Two aluminium leaves of a prosthetic foot are joined by M6 × 12 countersunk screws put in from above, and this part gives each screw its thread in the lower leaf. Taking the leaves' joint face as datum, the lower leaf is 5 mm thick with a 9 mm hole, the screw's tip reaches 6.7 mm below the datum, the next hole is 19 mm away, and the sole leaves 7.7 mm below the datum free at full heel load. Each screw is tightened to 5 N m, about 4 kN, in a place that gets wet and muddy; yearly need is 2,000.

A thread in 5 mm of aluminium would be short and would wear each time the leaf is changed. A steel sleeve with a flange underneath gives about 6.4 mm of M6 thread and pulls on the leaf's lower face.

It is turned from 42CrMo4 bar that is sold tempered, so it needs no heat treatment after tapping, and it is zinc-coated against the wet. The body is 0.04 mm over the 9 mm hole, so it presses in and does not turn with the screw. It is 4.7 mm long and ends 0.3 mm short of the joint face, so the leaves clamp on each other and not on the sleeve.

The flange is 13.5 mm across. It spreads 4 kN over 80 mm², or 50 MPa. At 1.9 mm thick it ends 6.9 mm below the joint, inside the 7.7 mm available, and its rim is bevelled.

The part in CadQuery (millimetres):

```python
"""Heel sleeve.

z = 0 is the flange's upper side, which bears on the lower leaf's underside, 5 mm below the joint face; z points up toward the joint.
"""

import cadquery as cq

SLEEVE_D, SLEEVE_L, SLEEVE_FLANGE_D, SLEEVE_FLANGE_T = 9, 4.7, 13.5, 1.9  # at 5 N m each screw clamps with 4 kN; a rated heel strike pulls 0.75

SLEEVE = [(3, SLEEVE_L), (SLEEVE_D / 2 - 0.4, SLEEVE_L), (SLEEVE_D / 2 + 0.02, SLEEVE_L - 0.8), (SLEEVE_D / 2 + 0.02, 0), (SLEEVE_FLANGE_D / 2, 0),
          (SLEEVE_FLANGE_D / 2, -1), (SLEEVE_FLANGE_D / 2 - 2, -SLEEVE_FLANGE_T), (3, -SLEEVE_FLANGE_T)]

sleeve = cq.Workplane("XZ").polyline(SLEEVE).close().revolve(360, (0, 0, 0), (0, 1, 0))

result = sleeve
```
